- Front wall of a squeeze wrench's head and handle; 50,000 a year.
- Datum: opening centre, rear face z = 0. Hexagons up to 20 mm must pass.
- Six jaws slide 4.4 mm inward, at −34° and every 60°. Open, their 4.5 mm arms reach r = 22.7 (23.3 at 206° and 266°) and their 6.5 mm noses r = 12.55. Front flanges run at z = 1.65; the one at 266° ends in an 8.6 mm round eye, centred at r = 21 when open. An 8 mm pin head at 206° runs at z = 2.65.
- Rivets, 3 mm: (4.4, −30.1), (12.0, −69.4), (30.6, −109.3), (46.1, −148.4).
- Loose pin, 3 mm: r = 24.5, −118°.
- Studs, 2 mm: r = 21.8, 3.5° and 123.5°.
- Guide block pegs, 2 mm: (11.1, −13.5), (−16.7, 5.2).
- The handle runs 25° from −y toward +x. A grip made for a 17 mm wide shank slides on from its tip.
- Guide walls take about 1 kN per jaw, shared with a rear plate.

The guide walls are loaded hard and rubbed, so I blank the plate from 2.5 mm C45, harden it to 45 HRC and blacken it. The opening is 24 mm, because a 20 mm hexagon measures 23.1 mm over its corners.

The guides are 4.65 mm wide, 0.15 mm more than the arms, and end 0.2 mm beyond them. Their end corners have 1.5 mm radii, since a sharp corner there would start a crack.

The jaws' flanges run at z = 1.65, below the front face. I mill recesses 1 mm deep under them, which leaves a 1.5 mm floor and 0.15 mm of clearance. A 3.2 mm rim and three 2 mm ribs stay at full height to stiffen that floor. Recess corners keep a 1.1 mm radius for the cutter.

Rivet and peg holes are countersunk, so the upset heads end flush. The shank only narrows toward its tip, so the grip slides on.

The part in FreeCAD (millimetres):

```python
"""Front plate."""

from math import atan2, cos, degrees, hypot, radians, sin, tan
import FreeCAD as App
import Part
from FreeCAD import Vector

plate_t = 2.5
play = 0.1
open_r = 10.15
jaw_angles = [-34 + 60 * k for k in range(6)]
jaw_w = 6.5
arm_w = 4.5
bridge = 2.4
root_r = 0.5
pin_r, long_pin_r = 20.4, 21
pin_radii = [pin_r] * 4 + [long_pin_r] * 2
tail, tail_r = 2.3, 1.5  # the guides' round corners keep the plates from cracking
eye_d = 8.6
opening_d = 24  # passes the corners of a 20 mm hexagon; round between the jaws
slide_play = 0.15  # in the guides
guide_w = arm_w + slide_play
mouth_w, mouth_r = jaw_w + 0.5, open_r + bridge + 0.3
point_notch = [(8.5, -8.4, 1.1), (17.5, 0, 1.1), (8.5, 8.4, 1.1)]  # a recess; its tip opens into the guide under the large head
rim_w, rib_w, rib_bevel = 3.2, 2, 0.4
edge_r = 0.4
recess_depth = 1
recess_corner = 1.1  # the cutter's radius
floor_t = plate_t - recess_depth
head_corners = [(12, -55.3, 6), (12, -37.5, 10), (26, -8, 12), (27, 10, 8), (17.5, 23.5, 8), (-2, 28, 10),
                (-18.5, 21, 10), (-26.5, 7, 22), (-26.5, -14, 5), (-21.5, -19, 6), (-3, -61, 2), (-3, -63.4, 2)]
rivet_tenon = 3
rivet_head_d = 4.2
stud_tenon = 2
stud_head_d = 2.8
rivet_places = [(-18.5, -68), (-18.5, -112), (-21, -154)]  # in the outer handle's frame
stud_places = [(pin_r + 1.4, a - 22.5) for a in jaw_angles[1:4:2]]  # radius, angle
thrust_place = (24.5, -118)
outer_shank = [(-29.5, -58, 0), (-29.5, -174, 4), (-17.5, -168, 12), (-12.5, -154, 35), (-12.5, -58, 0)]
lock_at = (4.4, -30.1)
block_w = 4
block_r = 16.8
block_side = 5
peg_hole = stud_tenon + play
peg_head_d = stud_head_d
taper = degrees(atan2((jaw_w - arm_w) / 2, pin_r + tail - open_r))
BEYOND = 80
ORIGIN, UP = Vector(0, 0, 0), Vector(0, 0, 1)


def polar(radius, angle):
    return radius * cos(radians(angle)), radius * sin(radians(angle))


def turned(angle):
    return App.Placement(ORIGIN, App.Rotation(UP, angle))


def placed(place, corners):
    return [(*tuple(place.multVec(Vector(x, y, 0)))[:2], *rest) for x, y, *rest in corners]


outer_frame = turned(25)
block_places = [turned(a) * App.Placement(Vector(block_r, block_side * side, 0), App.Rotation(UP, -taper * side))
                for a, side in ((jaw_angles[0], -1), (jaw_angles[3], 1))]
stud_points = [polar(*place) for place in stud_places]
thrust_at = polar(*thrust_place)
rivet_points = placed(outer_frame, rivet_places)


def rounded(corners):
    """A face with straight sides, each corner given as x, y, radius."""
    points = [Vector(x, y, 0) for x, y, _ in corners]
    bends = []
    for i, (_, _, radius) in enumerate(corners):
        point = points[i]
        if not radius:
            bends.append((point, None, point))
            continue
        back = (points[i - 1] - point).normalize()
        ahead = (points[(i + 1) % len(points)] - point).normalize()
        half = back.getAngle(ahead) / 2
        length = radius / tan(half)
        middle = point + (back + ahead).normalize() * (radius / sin(half) - radius)
        bends.append((point + back * length, middle, point + ahead * length))
    edges = []
    for i, (start, middle, end) in enumerate(bends):
        if middle is not None:
            edges.append(Part.Arc(start, middle, end).toShape())
        edges.append(Part.LineSegment(end, bends[(i + 1) % len(bends)][0]).toShape())
    return Part.Face(Part.Wire(edges))


def prism(outline, height):
    return outline.extrude(Vector(0, 0, height))


def upright_edges(shape):
    return [e for e in shape.Edges if abs(e.tangentAt(e.FirstParameter).z) > 0.99]


def plate_outline():
    return rounded(head_corners + placed(outer_frame, outer_shank))


def plate_window():
    """The opening with its six radial guides."""
    window = Part.makeCylinder(opening_d / 2, plate_t).rotated(ORIGIN, UP, jaw_angles[0])
    parts = []
    for r, angle in zip(pin_radii, jaw_angles):
        length = r + tail + 2 * play
        mouth = Part.makeBox(mouth_r, mouth_w, plate_t, Vector(0, -mouth_w / 2, 0))
        guide = Part.makeBox(length, guide_w, plate_t, Vector(0, -guide_w / 2, 0))
        guide = guide.makeFillet(tail_r, [e for e in upright_edges(guide) if e.CenterOfMass.x > length / 2])
        parts += [mouth.rotated(ORIGIN, UP, angle), guide.rotated(ORIGIN, UP, angle)]
    window = window.multiFuse(parts).removeSplitter()
    reach = mouth_r + 1  # takes in the mouths' corners, not the guides' ends
    roots = [e for e in upright_edges(window) if hypot(e.CenterOfMass.x, e.CenterOfMass.y) < reach]
    return window.makeFillet(root_r, roots)


def recesses():
    """Four fields between rim and ribs, then the notch for the jaw at 206° and the round-ended bed for the eye at 266°."""
    fields = rounded([(*head_corners[1][:2], 0), *head_corners[2:9]]).makeOffset2D(-rim_w)
    for place, side in zip(block_places, (-1, 1)):
        middle = side * (block_w + play + BEYOND) / 2
        outside = Part.makePlane(BEYOND, BEYOND, Vector(-BEYOND / 2, middle - BEYOND / 2, 0))
        outside.Placement = place
        fields = fields.cut(outside)
    rib = Part.makePlane(BEYOND, rib_w, Vector(0, -rib_w / 2, 0))
    for k in range(3):
        fields = fields.cut(rib.rotated(ORIGIN, UP, jaw_angles[0] + 30 + 60 * k))
    fields = fields.cut(Part.Face(Part.Wire(Part.makeCircle(open_r - 1))))
    outlines = [
        outline
        for face in fields.Faces
        for inner in face.makeOffset2D(-recess_corner).Faces
        for outline in inner.makeOffset2D(recess_corner).Faces
    ]
    notch = rounded(placed(turned(jaw_angles[4]), point_notch))
    bed_w = eye_d + 6 * play
    half = bed_w / 2
    a, b, c, d, e, f = [Vector(x, y, 0) for x, y in placed(turned(jaw_angles[5]), [
        (open_r, -half), (long_pin_r, -half), (long_pin_r + half, 0),
        (long_pin_r, half), (open_r, half), (open_r - half, 0),
    ])]
    bed = Part.Face(Part.Wire([
        Part.LineSegment(a, b).toShape(),
        Part.Arc(b, c, d).toShape(),
        Part.LineSegment(d, e).toShape(),
        Part.Arc(e, f, a).toShape(),
    ]))
    return [*outlines, notch, bed]


def bevel(outline):
    """Widens from the outline at 45° over the height rib_bevel, then goes straight up."""
    body = prism(outline.makeOffset2D(rib_bevel), 2 * rib_bevel)
    return body.makeChamfer(rib_bevel, [e for e in body.Edges if e.BoundBox.ZMax < 0.01])


def csk_hole(at, direction, hole_d, head_d):
    """A through hole with a 90° countersink."""
    hole = Part.makeCylinder(hole_d / 2, BEYOND, at, direction)
    return hole.fuse(Part.makeCone(head_d / 2, 0, head_d / 2, at, direction))


plate = prism(plate_outline(), plate_t)
plate = plate.makeFillet(edge_r, [e for e in plate.Edges if e.BoundBox.ZMin > plate_t - 0.01])
plate = plate.cut(plate_window())

for outline in recesses():
    plate = plate.cut(prism(outline, recess_depth).translated(Vector(0, 0, floor_t)))
    plate = plate.cut(bevel(outline).translated(Vector(0, 0, plate_t - rib_bevel)))

plate = plate.cut(Part.makeCylinder((rivet_tenon + play) / 2, BEYOND, Vector(*thrust_at, plate_t), -UP))
for x, y in [lock_at, *rivet_points]:
    plate = plate.cut(csk_hole(Vector(x, y, plate_t), -UP, rivet_tenon + play, rivet_head_d))
for x, y in stud_points:
    plate = plate.cut(csk_hole(Vector(x, y, floor_t), -UP, stud_tenon + play, stud_head_d))

# the pegs' heads are sunk in the underside
for place in block_places:
    plate = plate.cut(csk_hole(place.Base, UP, peg_hole, peg_head_d))

result = plate.removeSplitter()
Part.show(result)
```
